A camera robot turns on a hollow vertical shaft, and this part holds the shaft's two ball bearings on a fixed deck. The bearings are 25 x 37 x 7 mm. Measured up from the deck's top face, the lower one sits from 0 to 7 mm and the upper from 10 to 17 mm. The deck is 2.5 mm thick, with a 41.2 mm hole on the axis and three countersunk holes for M3 x 6 screws from below, equally spaced on a 24 mm radius.

From 3.8 mm up, a belt pulley comes within 23.5 mm of the axis. From 15.3 mm up, a ring with a 43 mm bore turns round the part, and from 18.5 mm up the shaft's 36 mm head turns above it. A push on the camera can load the bearings with an overturning moment of 4.2 N m. We need 1,000 a year, for outdoor use in dry weather.

With bearing centres 10 mm apart, 4.2 N m becomes 420 N at each seat. The seats must stay round and stiff, so I turn the part from 6061-T6 bar.

Both seats are 36.98 mm, a light press on the 37 mm rings. A 3 mm land between them, bored to 34.6 mm, sets the 10 mm spacing and touches only the outer rings. The body is 41 mm outside. That leaves a 2 mm wall, and 1 mm of air inside the turning ring.

The body runs down through the deck's hole with 0.1 mm all round, which centres it. Three lobes, milled after turning, lie on the deck and take the screws. They are 3 mm thick, so they pass 0.8 mm under the pulley and still give the M3 threads 3 mm. The top ends level with the upper bearing, 1.5 mm below the shaft's head. Chamfers of 0.5 mm lead both bearings in.

The model, in OpenSCAD:

```openscad
/* Pan housing. Heights count from the robot's foot, and the deck's top face lies at z = 131.5. */

$fn = 192;
eps = 0.01;

SEAM_Z = 134;
SEAM_GAP = 1;
BASE_TOP = SEAM_Z - SEAM_GAP / 2;
DECK_T = 2.5;
DECK_TOP = BASE_TOP - 2;
DECK_Z = DECK_TOP - DECK_T;
SEAT_GRIP = 0.02;
PAN_OUTER = 37;  // 6805
PAN_WIDE = 7;
PAN_BEARING_ZS = [131.5, 141.5];
HOUSING_R = 20.5;
HOUSING_LOBE_R = 27.5;
HOUSING_LOBE_T = 3;
HOUSING_SCREW_R = 24;

HOUSING_ANGLES = [90, 210, 330];
HOUSING_TOP = PAN_BEARING_ZS[1] + PAN_WIDE;

seat = (PAN_OUTER - SEAT_GRIP) / 2;
low = PAN_BEARING_ZS[0] + PAN_WIDE;
high = PAN_BEARING_ZS[1];

module lobes() {
    offset(r = -3.2) offset(delta = 3.2) {
        circle(HOUSING_R + 0.5);
        for (angle = HOUSING_ANGLES)
            rotate(angle)
                offset(r = 3.4) offset(delta = -3.4)
                    translate([0, -3.5]) square([HOUSING_LOBE_R, 7]);
    }
}

module body() {
    rotate_extrude()
        polygon([
            [0, DECK_Z], [HOUSING_R - 0.4, DECK_Z], [HOUSING_R, DECK_Z + 0.4],
            [HOUSING_R, HOUSING_TOP], [0, HOUSING_TOP]
        ]);
}

// Two bearing seats with a shoulder between them, chamfered at both mouths.
module bore() {
    rotate_extrude()
        polygon([
            [0, DECK_Z - eps], [seat + 0.5 + eps, DECK_Z - eps], [seat, DECK_Z + 0.5],
            [seat, low], [seat - 1.2, low], [seat - 1.2, high], [seat, high],
            [seat, HOUSING_TOP - 0.5], [seat + 0.5 + eps, HOUSING_TOP + eps], [0, HOUSING_TOP + eps]
        ]);
}

difference() {
    union() {
        translate([0, 0, DECK_TOP]) linear_extrude(HOUSING_LOBE_T) lobes();
        body();
    }
    bore();
    for (angle = HOUSING_ANGLES)
        rotate(angle)
            translate([HOUSING_SCREW_R, 0, DECK_TOP - eps])
                cylinder(d = 3, h = HOUSING_LOBE_T + 2 * eps);
}
```
